- Roof over the flail rotor of a slope mower; it stops thrown stones and holds the head together.
- Datum: the rotor's axis, 138 mm above the ground. The flails sweep a radius of 120 mm at 38 m/s.
- Two upright side plates close the ends, their inner faces 447 mm each side of the middle.
- The head works tilted 20 degrees nose up. Tall grass enters in front: keep the front edge at least 250 mm above the ground.
- A rubber sheet must hang plumb from the front edge and another from the rear edge, each on six M6 screws at 165 mm pitch.
- The rear upper slope carries the head's hitch, whose fittings reach up to 50 mm forward over the bend on to the top facet. A separate beam, welded on below, closes the slope to a box, which takes the bending.
- Wet grass, stones, mud. One a machine, 150 a year.

Stones and welded fittings both point to steel: 2 mm S235, laser-cut and folded from one blank, 894 mm long to fit between the side plates.

Five flat facets come from four bends and follow the flail circle without rolling. The nearest facet passes 141 mm from the axis, 21 mm clear of the flails. The rear upper slope is flat and 104 mm long, so the beam below it can be cut straight and welded on. The hitch fittings reach over the bend in front of the slope, so their feet are cut to its 33 degrees.

The two outer facets are the lips for the rubber sheets. They are folded so that, with the head 20 degrees nose up, the rear one hangs plumb and the front one within about 5 degrees of it. Each has six 6.6 mm holes, 15 mm above its edge. The front lip ends 279 mm above the ground, high enough to let tall grass in.

CAD program (FreeCAD, mm):

```python
"""Hood, drawn before the head is tilted 20 degrees nose up. The origin is on the rotor's axis, midway between the side plates; x runs to the rear, z up."""

import FreeCAD as App
import Part
from FreeCAD import Vector

CLEAR = {4: 4.5, 5: 5.5, 6: 6.6, 8: 9, 10: 11, 12: 12.5, 16: 17}
SKIN = 2  # thickness of the sheet
HEAD_Y = 447  # inner face of a side plate
HOOD = ((-213, 73), (-222, 107), (-30, 146), (108, 128), (187, 61), (201, 22))  # inner face, from front edge to rear edge; both lips hang about plumb once the head is tilted
FLAP_STRIP = 26
FLAP_SCREWS = 6
FLAP_PITCH = 165
Y = Vector(0, 1, 0)


def folded(profile, t, r):
    """The section of a bent sheet: profile is its inner face with sharp corners, t its thickness and r the inner radius of the bends."""
    normals = [(b - a).cross(Y).normalize() for a, b in zip(profile, profile[1:])]
    sides, starts, ends = [], [], []
    for out in (0, t):  # inner face, then outer face
        start = profile[0] + normals[0] * out
        end = profile[-1] + normals[-1] * out
        starts.append(start)
        ends.append(end)
        side = []
        for corner, n, m in zip(profile[1:-1], normals, normals[1:]):
            centre = corner - (n + m) * (r / (1 + n.dot(m)))
            a = centre + n * (r + out)
            middle = centre + (n + m).normalize() * (r + out)
            b = centre + m * (r + out)
            side.append(Part.LineSegment(start, a).toShape())
            side.append(Part.Arc(a, middle, b).toShape())
            start = b
        side.append(Part.LineSegment(start, end).toShape())
        sides.append(side)
    inner, outer = sides
    front = Part.LineSegment(starts[1], starts[0]).toShape()
    rear = Part.LineSegment(ends[0], ends[1]).toShape()
    return Part.Face(Part.Wire(inner + [rear] + outer[::-1] + [front]))


def xz(point, y=0):
    return Vector(point[0], y, point[1])


def pierce(edge, bend, d, t=SKIN):
    """Holes for the flap's screws through a lip, square to it."""
    down = (xz(edge) - xz(bend)).normalize()  # y runs down the rubber sheet
    normal = down.cross(Y)
    holes = []
    for x, y in FLAP_BOLTS:
        place = xz(edge, x) + down * y
        holes.append(Part.makeCylinder(d / 2, 4 * t, place - normal * (2 * t), normal))
    return holes


FLAP_BOLT_Y = -FLAP_STRIP / 2 - 2
FLAP_BOLTS = [((k - (FLAP_SCREWS - 1) / 2) * FLAP_PITCH, FLAP_BOLT_Y) for k in range(FLAP_SCREWS)]

hood = folded([xz(p, -HEAD_Y) for p in HOOD], SKIN, SKIN).extrude(Y * (2 * HEAD_Y))
holes = pierce(HOOD[0], HOOD[1], CLEAR[6]) + pierce(HOOD[-1], HOOD[-2], CLEAR[6])
hood = hood.cut(Part.makeCompound(holes))

result = hood
Part.show(result)
```
